- Swinging handle by which the owner lifts a pool robot's filter basket.
- Datum: pivot axis, midway between the basket's two pivot faces, which are 150.8 mm apart.
- Pivots: 4 mm headed pins, 16 mm long, go in from outside. A rubber ring under each leg gives friction, so that the handle stays upright.
- It folds 90° to either side and must then lie round the basket. The basket's sides are 122 mm from the axis and rise 13.5 mm above it, and a fixed surround starts at 141 mm. A collar lies 7.7 mm below the axis.
- Load: 65 N at the grip, for basket, 2 kg of wet debris and 4 litres of water behind clogged filters.
- Wet hands, chlorine, sun while it dries.
- 30,000 a year.

Folded flat, the grip has to lie between 122 and 141 mm from the axis. Its inner face is at 124 mm and its outer face at 135 mm, 6 mm from the surround. The handle is 13 mm wide, so when folded it stays 1.2 mm above the collar.

On its way down the grip must also pass the basket's upper edge, which is √(122² + 13.5²) = 122.7 mm from the axis. An inner face at 123 mm would leave less than 0.3 mm, of which the play in the pivot holes takes 0.15 mm, so with the scatter of two mouldings the grip could catch there. At 124 mm it passes that edge with 1.3 mm to spare.

A solid 13 × 11 mm grip would sink and cool slowly in the mould. Hexagonal pockets from both sides leave 2 mm skins and a thin middle web, and a groove does the same in each 6 mm leg. The grip is a beam of 151 mm: 65 × 151 / 4 = 2.45 N m. On the pocketed section that gives about 12 MPa, which PP carries.

PP resists the chlorine and bends rather than breaks. Sun makes plain PP brittle, so the grade must be UV-stabilised. The part is injection moulded and parted on its plane of symmetry, so all pockets pull straight. Two pins in the mould form the 4.3 mm pivot holes, free on the 4 mm pins. The legs' ends are rounded about the pivot so that they can swing.

The model, in build123d:

```python
"""Basket handle, drawn upright: y runs along the pivot axis and z up. The brief's datum lies at (0, -36.5, 222)."""

from math import atan2, copysign, cos, pi, radians, sin, sqrt, tan
from build123d import *

DRAFT = 0.6
SIDES = (1, -1)
PIN_FREE = 4.3
BASKET = ((-122, -106, 7), (122, -106, 7), (122, 33, 7), (-122, 33, 7))
BASKET_TOP_Z = 232.5
BAIL_Z, BAIL_REACH, BAIL_W, BAIL_T, PIVOT_BOSS = 222, 138, 13, 6, 6  # the reach lets the grip swing past the basket's upper edge
DOOR_HINGE_Y = 37
DOOR_HINGE_Z = 50


def plane(axis, at=0):
    """The plane across an axis. Its coordinates are (y, z), (x, z) or (x, y)."""
    return {"x": Plane.YZ.offset(at), "y": Plane.XZ.offset(-at), "z": Plane.XY.offset(at)}[axis]


def outline(corners, inset=0, on=Plane.XY):
    """A closed outline through corners (u, v) or (u, v, radius), moved inward by inset."""
    spots = [Vector(*c[:2]) for c in corners]
    ring = list(zip(spots[-1:] + spots, spots, spots[1:] + spots[:1], corners))
    hand = copysign(1, sum(p.cross(q).Z for _, p, q, _ in ring))
    bends = []
    for before, p, after, corner in ring:
        a, b = (p - before).normalized(), (after - p).normalized()
        turn = atan2(a.cross(b).Z, a.dot(b))
        p += Vector(-a.Y - b.Y, a.X + b.X) * (hand * inset / (1 + a.dot(b)))
        r = max(corner[2] - inset * copysign(1, turn * hand), 0.4) if corner[2:] and corner[2] else 0
        run = r * tan(abs(turn) / 2)
        bends.append([p - a * run, p + (b - a).normalized() * r * (1 / cos(turn / 2) - 1), p + b * run] if r else [p])
    bends = [[on.from_local_coords(p) for p in bend] for bend in bends]
    edges = []
    for bend, following in zip(bends, bends[1:] + bends[:1]):
        edges += [Edge.make_three_point_arc(*bend)] if len(bend) > 1 else []
        edges.append(Edge.make_line(bend[-1], following[0]))
    return Wire(edges)


def rect(u0, u1, v0, v1, r=0):
    return ((u0, v0, r), (u1, v0, r), (u1, v1, r), (u0, v1, r))


def prism(corners, axis, start, end, inset=0):
    on = plane(axis, start)
    return Solid.extrude(Face(outline(corners, inset, on)), plane(axis, end).origin - on.origin)


def stepped(corners, axis, *levels):
    """A straight loft of one outline through levels (place, inset)."""
    return Solid.make_loft([outline(corners, inset, plane(axis, at)) for at, inset in levels], ruled=True)


def lean(length, draft=DRAFT):
    return abs(length) * tan(radians(draft))


def tapered(corners, axis, start, end, inset=0, draft=DRAFT):
    """An extrusion with draft, which narrows from start to end."""
    return stepped(corners, axis, (start, inset), (end, inset + lean(end - start, draft)))


def rod(axis, u, v, start, end, d, draft=0):
    """A boss or hole along an axis; with draft it narrows from start to end."""
    on = plane(axis, start)
    way = plane(axis, end).origin - on.origin
    foot = Plane(on.from_local_coords((u, v)), z_dir=way)
    if draft:
        return Solid.make_cone(d / 2, d / 2 - lean(way.length, draft), way.length, foot)
    return Solid.make_cylinder(d / 2, way.length, foot)


def hexagon(across):
    return [(across / sqrt(3) * cos(k * pi / 3), across / sqrt(3) * sin(k * pi / 3)) for k in range(6)]


def basket_inset(z):
    return lean(BASKET_TOP_Z - z)


def basket_pivots():
    """Axis, place, the wall's face and the way outward, for the handle's and the door's pins."""
    bail = [("y", 0, BAIL_Z, y - way * basket_inset(BAIL_Z), way) for y, way in ((BASKET[0][1], -1), (BASKET[2][1], 1))]
    return bail + [("x", DOOR_HINGE_Y, DOOR_HINGE_Z, s * (BASKET[1][0] - basket_inset(DOOR_HINGE_Z)), s) for s in SIDES]


def bail_ends():
    """The inner faces of the handle's legs."""
    return [face + way * PIVOT_BOSS for axis, _, _, face, way in basket_pivots() if axis == "y"]


def bail_holes():
    return [rod("y", 0, BAIL_Z, y - way, y + way * (BAIL_T + 1), PIN_FREE) for y, way in zip(bail_ends(), (-1, 1))]


y0, y1 = bail_ends()
top, half = BAIL_Z + BAIL_REACH - 3, BAIL_W / 2
with BuildPart() as handle:
    add([tapered(rect(y0 - BAIL_T, y1 + BAIL_T, BAIL_Z - 20, top, 7), "x", 0, s * half) for s in SIDES])
    add([tapered(rect(y0, y1, BAIL_Z - 40, top - 11, 4), "x", s * (half + 1), 0, -lean(half + 1)) for s in SIDES], mode=Mode.SUBTRACT)
    add(prism(((-20, 100), (20, 100), (20, BAIL_Z), (half + 0.1, BAIL_Z), (half + 0.1, BAIL_Z - half, half - 0.5), (-half - 0.1, BAIL_Z - half, half - 0.5), (-half - 0.1, BAIL_Z), (-20, BAIL_Z)), "y", -200, 200), mode=Mode.SUBTRACT)
    # honeycomb in the grip and a groove down each leg keep the walls even
    cells = [[(y0 + 0.3 + k * (y1 - y0 - 0.6) / 15 + u, top - 5.5 + v) for u, v in hexagon(7)] for k in range(16)]
    grooves = [rect(y - 1.2, y + 1.2, BAIL_Z + 5, top - 10.5) for y in (y0 - BAIL_T / 2, y1 + BAIL_T / 2)]
    add([tapered(shape, "x", s * (half + 0.5), s * 1.1, draft=1) for shape in cells + grooves for s in SIDES], mode=Mode.SUBTRACT)
    add(bail_holes(), mode=Mode.SUBTRACT)

result = handle.part
```
